On top of a robotic mower, this pedestal carries a stereo camera's housing and takes away the 3 W that its processor gives off. From the camera's 4 mm cable as the datum, it stands on the shell's domed top with 3.5 mm screws at 39 mm ahead (±38) and 44 mm behind (±44), and the housing's flat floor rests 16 mm above the shell, held from below by 2.9 mm screws at 4 mm behind (±16). Through a slot in that floor, 8.25 to 13.75 mm ahead and 24.5 mm wide, it must reach a 1 mm thermal pad (5 W/mK) whose top is 8.5 mm above the floor. It is exposed to sun and rain; the yearly need is 50,000.

Heat settles the material. A plastic stand would trap the 3 W, so the pedestal is die-cast aluminium, painted against the weather.

A post of 5 x 24 mm rises from the neck through the housing's slot and ends 0.7 mm under the processor, where the pad fills the gap. The post tapers to 4.54 x 23.54 mm at its top, so across the pad the loss is 3 W x 0.0007 m / (5 x 0.000107 m²) = 3.9 K. In a gap of 1 mm nothing would press the 1 mm pad, and any tolerance could part it from the processor. Here it is squeezed by 0.3 mm, and stays pressed until tolerances widen the gap by as much. From there the heat spreads through the hollow neck into a 2.5 mm foot that follows the dome. Four fins on each side, 5 mm high, add surface. They run lengthwise, so rain and clippings wash out.

The foot's four screws sit on raised flat pads, because the dome under them slopes. The neck is open below for the housing's two screws, and a 10 mm hole takes the cable's bush. The neck, post, fins and pads taper toward the top, so the casting leaves a plain two-part die. Straight walls would drag in it, so the foot's 2.5 mm rim and the three holes in the neck's roof have 2° of draft as well. The holes widen downward, and at their narrow upper ends still let the screws and the bush through.

The model, in CadQuery:

```python
"""Camera pedestal. x runs toward the mower's tail and z up; the camera's cable stands at x = 137, y = 0, and the housing's floor at z = 227."""

import math
import cadquery as cq

RIDGE = [(-110, 99), (-85, 118), (-59, 134), (14, 170), (98, 200), (183, 222), (261, 239), (320, 246), (380, 248), (450, 244.5), (521, 236), (580, 224)]  # x, z along the middle
SPINE_RISE = [(-110, 22), (20, 25), (85, 24), (155, 15), (200, 8), (260, 1), (320, 0), (450, 0), (580, 0)]  # of the nose's spine over the dome
SPINE_HALF = [(-110, 38), (-60, 42), (60, 54), (180, 57), (300, 57), (580, 57)]
DOME_RADIUS = [(-110, 450), (60, 490), (170, 590), (244, 495), (320, 445), (450, 440), (580, 440)]  # across
SPINE_FLANK = 36
SKIN = 2.5
BUSH_HOLE = 10
BASE = [(99, 20, 2), (87, 29, 3), (87, 52, 9), (192, 58, 7), (194, 28, 4), (168, 20, 2)]
BASE_THICK, BASE_SCREWS, BASE_FINS, CAMERA_LEAD_X = 2.5, [(98, 38), (181, 44)], [33, 38, 43, 48], 137
HEAD = [(227, 30, 30), (234, 57, 4), (251, 57, 4), (260, 31, 30)]  # z, y
HEAD_FRONT = 109
HEAD_JOINT = 152
LENS_Z = 242
NECK_SCREW = (141, 16)
HEAT_POST, HEAT_PAD = (123.5, 128.5, -12, 12), 0.7  # carries the processor's heat to the pedestal; the 1 mm pad is squeezed to 0.7
DISC_X = 224
UP = (0, 0, 1)
DOWN = (0, 0, -1)


def slope(angle):
    return math.tan(math.radians(angle))


def both(points):
    """Each point, left and right of the middle."""
    return [(x, side * y) for x, y in points for side in (-1, 1)]


def post(at, d, length, draft, way=UP):
    """A round post, pin or bore of diameter d at its foot, which narrows by the draft."""
    return cq.Solid.makeCone(d / 2, d / 2 - length * slope(draft), length, cq.Vector(*at), cq.Vector(*way))


def outline(corners, on, level):
    """A wire through corners (x, y, radius), at a level of a plane."""
    sketch = cq.Workplane(on).workplane(offset=level)
    for k, (x, y, r) in enumerate(corners):
        at = cq.Vector(x, y)
        back = (cq.Vector(*corners[k - 1][:2]) - at).normalized()
        ahead = (cq.Vector(*corners[(k + 1) % len(corners)][:2]) - at).normalized()
        half = back.getAngle(ahead) / 2
        start = at + back * (r / math.tan(half))
        sketch = sketch.lineTo(start.x, start.y) if k else sketch.moveTo(start.x, start.y)
        if r:
            middle = at + (back + ahead).normalized() * (r / math.sin(half) - r)
            end = at + ahead * (r / math.tan(half))
            sketch = sketch.threePointArc((middle.x, middle.y), (end.x, end.y))
    return sketch.close().val()


def inset(corners, by):
    """The corners of an outline whose sides have moved inward, all alike or each by its own amount."""
    by = by if isinstance(by, list) else [by] * len(corners)
    turn = 1 if sum(a[0] * b[1] - a[1] * b[0] for a, b in zip(corners, corners[1:] + corners[:1])) > 0 else -1
    lines = []
    for a, b, move in zip(corners, corners[1:] + corners[:1], by):
        run = math.hypot(b[0] - a[0], b[1] - a[1])
        nx, ny = -turn * (b[1] - a[1]) / run, turn * (b[0] - a[0]) / run
        lines.append((nx, ny, nx * a[0] + ny * a[1] + move))
    moved = []
    for k, (_, _, r) in enumerate(corners):
        (ax, ay, ad), (bx, by_, bd) = lines[k - 1], lines[k]
        cross = ax * by_ - ay * bx
        shrink = min(by[k - 1], by[k], key=abs) * (1 if cross * turn > 0 else -1)
        moved.append(((ad * by_ - ay * bd) / cross, (ax * bd - ad * bx) / cross, r and max(r - shrink, 0.5)))
    return moved


def mirrored(half):
    """The whole outline from its corners on the side of positive second coordinate."""
    return [*half, *[(x, -y, r) for x, y, r in half[::-1]]]


def oblong(x0, x1, y0, y1, r=0):
    return [(x0, y0, r), (x1, y0, r), (x1, y1, r), (x0, y1, r)]


def prism(corners, start, end, draft, on="XY"):
    """The outline carried from one level of a plane to another, narrowing by the draft on the way."""
    rise = abs(end - start)
    by = [rise * slope(a) for a in draft] if isinstance(draft, list) else rise * slope(draft)
    wires = [outline(corners, on, start), outline(inset(corners, by), on, end)]
    return cq.Workplane(obj=cq.Solid.makeLoft(wires, True))


def between(table, x):
    """The value of a table at x, on a smooth curve through its rows."""
    k = min(max(sum(row[0] <= x for row in table) - 1, 0), len(table) - 2)

    def rate(i):
        a, b = table[max(i - 1, 0)], table[min(i + 1, len(table) - 1)]
        return (b[1] - a[1]) / (b[0] - a[0])

    step = table[k + 1][0] - table[k][0]
    t = (x - table[k][0]) / step
    return (1 + 2 * t) * (1 - t) ** 2 * table[k][1] + t * t * (3 - 2 * t) * table[k + 1][1] + step * t * (1 - t) * ((1 - t) * rate(k) - t * rate(k + 1))


def crown(x, y):
    """The height of the shell's top."""
    t = min(max((abs(y) - between(SPINE_HALF, x)) / SPINE_FLANK, 0), 1)
    return between(RIDGE, x) - y * y / (2 * between(DOME_RADIUS, x)) - between(SPINE_RISE, x) * t ** 3 * (10 - 15 * t + 6 * t * t)


def make_dome():
    """All that lies under the shell's top."""

    def across(x):
        half = between(SPINE_HALF, x)
        right = [half * 0.45, half * 0.8, *(half + SPINE_FLANK * k / 6 for k in range(8)), half + SPINE_FLANK + 20, 145, 185, 230, 275]
        return [-y for y in right[::-1]] + [0] + right

    sections = []
    for x in range(-105, 576, 34):
        top = [(y, crown(x, y)) for y in across(x)]
        section = (
            cq.Workplane("YZ", origin=(x, 0, 0))
            .spline(top, parameters=across(DISC_X))
            .lineTo(top[-1][0], -60)
            .lineTo(top[0][0], -60)
            .close()
        )
        sections.append(section.val())
    return cq.Workplane(obj=cq.Solid.makeLoft(sections))


def neck(wall):
    return prism(inset(oblong(106, 162, -29, 29, 4), wall), 195, HEAD[0][0] + 0.6 - wall, [5, 4, 5, 9])


def base_seat(x, y):
    return round(crown(x, y) + BASE_THICK + 1.5, 1)


dome = make_dome()
head_tube = prism([(y, z, r) for z, y, r in mirrored(HEAD)], HEAD_JOINT, HEAD_FRONT - 5, 0.7, on="YZ")
heat_post_top = LENS_Z - 6.5 - HEAT_PAD

pedestal = prism(mirrored(BASE), 185, 235, 2).intersect(dome.translate((0, 0, BASE_THICK)))
pedestal = pedestal.union(neck(0))

for y in BASE_FINS:
    for x0, x1 in ((108, 151), (155, 172)) if y > BASE_FINS[1] else ((108, 172),):
        tips = [(x, crown(x, y) + BASE_THICK + 5) for x in (x0 + 4, x1 - 4)]
        profile = (
            cq.Workplane("XZ", origin=(0, 60, 0))
            .polyline([(x0 - 2, crown(x0, y) + 0.5), *tips, (x1 + 1, crown(x1, y) + 0.5)])
            .close()
            .extrude(40)
        )
        blade = prism(oblong(x0 - 6, x1 + 6, y - 1.5, y + 1.5), 195, 232, 1.5).intersect(profile)
        pedestal = pedestal.union(blade).union(blade.mirror("XZ"))

for x, y in both(BASE_SCREWS):
    seat = base_seat(x, y)
    pedestal = (
        pedestal.union(cq.Workplane(obj=post((x, y, seat + 2), 11, 9, -3, DOWN)))
        .cut(cq.Workplane(obj=post((x, y, seat), 7.4, 3, -3)))
        .cut(cq.Workplane(obj=post((x, y, seat + 1), 4.3, 8, 1.5, DOWN)))
    )

head_room = cq.Workplane(origin=(HEAD_JOINT, 0, HEAD[0][0])).box(
    180 - HEAD_JOINT, 60, 240 - HEAD[0][0], centered=(False, True, False)
)
pedestal = pedestal.cut(dome).cut(neck(SKIN)).cut(head_tube).cut(head_room)

pedestal = pedestal.union(prism(oblong(*HEAT_POST, 1), HEAD[0][0] - 1, heat_post_top, 1.5))

for x, y, d in (*[(x, y, 3.3) for x, y in both([NECK_SCREW])], (CAMERA_LEAD_X, 0, BUSH_HOLE)):
    pedestal = pedestal.cut(cq.Workplane(obj=post((x, y, HEAD[0][0] + 1), d, 6, -2, DOWN)))

result = pedestal
```
